For looks only: a dummy draw hook in the middle of each end beam of a model coach. The real coupler sits below it and takes all the pull.

- The black ABS beam is 3 mm thick, with a slot 3.4 wide and 5.2 high. Take the slot's centre on the beam's outer face as datum.
- The coupler must stay clear. Its top is 9.5 mm below the datum where it passes under the hook, and 5 mm below at its barb, about 40 mm out.
- The buffers reach 17.5 mm out; the hook must stay behind their faces.
- Handled and left outdoors.
- 10,000 a year, two per coach.

With no pull to carry, this can be one small ABS moulding in black, cemented into a beam of the same plastic. It is a flat profile 3.2 mm thick, parted on its middle plane and gated on the end of the tang, which the beam hides.

The tang is 3.2 x 5 x 3 mm: 0.2 under the slot each way for cement, and as long as the beam is thick. A plate 8 high, 6 wide and 1.2 thick stops it at the beam and covers the slot's edges.

The hook is a disc of 11 mm diameter, centred 7.5 out, with a 3.2 mm mouth cut upward and slightly back. It reaches 13 mm out, 4.5 behind the buffer faces, and 5.5 down, 4 above the coupler beneath it. The coupler's barb stands some 27 mm further out.

CAD program (CadQuery, mm):

```python
"""Draw hook. A dummy, along +x from the end beam; y is up."""

import cadquery as cq

BEAM_WALL = 3
DRAW_T, DRAW_R, DRAW_X, DRAW_TANG, DRAW_MOUTH, DRAW_ANGLE = 3.2, 5.5, 7.5, 5, 3.2, 115

mouth = (
    cq.Workplane("XY")
    .center(DRAW_X + DRAW_R / 2, 0)
    .slot2D(DRAW_R + DRAW_MOUTH, DRAW_MOUTH)
    .extrude(DRAW_T, both=True)
    .rotate((DRAW_X, 0, 0), (DRAW_X, 0, 1), DRAW_ANGLE)
)

tang = (
    cq.Workplane("XY")
    .center((DRAW_X - BEAM_WALL) / 2, 0)
    .rect(BEAM_WALL + DRAW_X, DRAW_TANG)
    .extrude(DRAW_T / 2, both=True)
)

hook = (
    cq.Workplane("XY")
    .center(DRAW_X, 0)
    .circle(DRAW_R)
    .extrude(DRAW_T / 2, both=True)
    .union(tang)
    .cut(mouth)
    .union(cq.Workplane("XY").box(1.2, 8, 6, centered=(False, True, True)))
)

result = hook
```
